Six identical posts hold the roof of a small quadcopter above its main deck; 12,000 are needed a year.

- The gap between the two decks is 25 mm.
- An M3 screw enters from each end and reaches 5.5 to 6 mm into the post.
- Four of the posts stand over a clamped arm, which at full thrust pulls on the lower screw with about 110 N.
- The roof's load of 75 N is shared by eight posts.
- A soft antenna mount, bored 5.9 mm, is pushed over two of the posts and must grip them.
- The craft is used outdoors, is opened often for repair, and must be light.

The antenna mount's 5.9 mm bore sets the diameter: a 6 mm post gives it 0.1 mm of grip. I turn the post from 6061-T6 to the 25 mm gap and anodise it.

Each end is tapped M3 for 7 mm, past the deepest screw at 6 mm, and drilled to 9 mm so that the tap has room for its tip. The pull of 110 N on 5.5 mm of thread gives about 110 / (π × 3 × 5.5 / 2) = 4 MPa, so aluminium threads are ample. The roof's share, some 10 N a post, hardly matters.

Both ends are alike, so the post can't be fitted upside down. A 0.3 mm chamfer round each end leads it into the soft mount.

CAD program (CadQuery, mm):

```python
"""Standoff."""

import cadquery as cq

STANDOFF_D, STANDOFF_L, STANDOFF_TAP, STANDOFF_DRILL = 6, 25, 7, 9
LEAD_IN = 0.3


def turned(profile):
    """The half section (radius, z) of a round piece."""
    return cq.Workplane("XZ").polyline(profile).close()


length = STANDOFF_L

end = [(0, STANDOFF_DRILL + 0.75), (1.25, STANDOFF_DRILL), (1.25, STANDOFF_TAP), (1.5, STANDOFF_TAP), (1.5, 0.2), (1.7, 0),
       (STANDOFF_D / 2 - LEAD_IN, 0), (STANDOFF_D / 2, LEAD_IN)]  # tapped M3
post = turned(end + [(r, length - z) for r, z in end[::-1]]).revolve(360, (0, 0), (0, 1))

result = post
```
